In the elbow frame of a sack manipulator, a boom pulls the top of an upright outward with up to 4.7 kN at every lift, and this part holds it back. Measure from the elbow's vertical axis and from the top of a steel block that turns about it. The block is 50 mm wide and runs from 25 mm behind the axis to 95 mm in front. It is solid but for the elbow shaft's hole, which runs up the axis and opens in the top as an M24 thread. The upright is a 60 mm wide, 50 mm deep tube with a 4 mm wall; its back face stands 360 mm in front of the axis and its top is 186 mm up. The boom's hinge is 161 mm up. A horizontal bar already joins block and upright below zero height. All are painted mild steel. 200 a year.

Without a tie the upright would bend above the bar: 4.7 kN x 161 mm gives about 65 MPa beside a weld that is loaded at every lift. A straight member to the hinge's height turns that into tension.

At 25 degrees its middle line meets the upright 157 mm up, 4 mm below the hinge. The pull is 4.7 / cos 25° = 5.2 kN, or 8 MPa in a hollow section of 40 x 50 x 4 mm. The 50 mm side lies across, as wide as the block and 5 mm inside the upright's edges, where a weld bead fits.

S235 section needs only two cuts. The one at the upright is 25 degrees from square. The one at the foot is 65 degrees, more than our saw swings, so it is finished on the mill. That long foot, 95 mm, lands wholly on the block. Its walls stand round the M24 hole, 2.5 mm clear of it at the back.

CAD program (FreeCAD, mm):

```python
"""Tie, lying along x. x = 0 is where its middle line meets the block's top, 23 mm in front of the elbow's axis.
In place it slopes up at 25 degrees, with z across; its 40 mm side is along y."""

import FreeCAD as App
import Part
from FreeCAD import Vector
from math import cos, radians, sin, tan

UPRIGHT_H = 50
UPRIGHT_X = 385
UPRIGHT_BACK = UPRIGHT_X - UPRIGHT_H / 2
TIE_W, TIE_H, TIE_WALL, TIE_R = 40, 50, 4, 6
TIE_SLOPE, TIE_START = 25, -24
TIE_X = TIE_START + TIE_W / 2 / sin(radians(TIE_SLOPE))  # where its middle line meets the block's top, from the elbow's axis
TIE_L = (UPRIGHT_BACK - TIE_X) / cos(radians(TIE_SLOPE))
start = 0
end = TIE_L
start_mitre = TIE_SLOPE - 90
end_mitre = TIE_SLOPE


def rounded_bar(w, h, r):
    """Bar along x, w along y and h along z, with its long edges rounded."""
    length = end - start + 4 * TIE_W
    bar = Part.makeBox(length, w, h, Vector(start - 2 * TIE_W, -w / 2, -h / 2))
    return bar.makeFillet(r, [e for e in bar.Edges if abs(e.Length - length) < 1e-6])


tube = rounded_bar(TIE_W, TIE_H, TIE_R).cut(
    rounded_bar(TIE_W - 2 * TIE_WALL, TIE_H - 2 * TIE_WALL, TIE_R - TIE_WALL)
)

# Side view between the two mitres, wider than the tube
y = TIE_W
z = -TIE_H
between = Part.Face(Part.makePolygon([
    Vector(start - y * tan(radians(start_mitre)), -y, z),
    Vector(end - y * tan(radians(end_mitre)), -y, z),
    Vector(end + y * tan(radians(end_mitre)), y, z),
    Vector(start + y * tan(radians(start_mitre)), y, z),
    Vector(start - y * tan(radians(start_mitre)), -y, z),
])).extrude(Vector(0, 0, 2 * TIE_H))

result = tube.common(between)
Part.show(result)
```
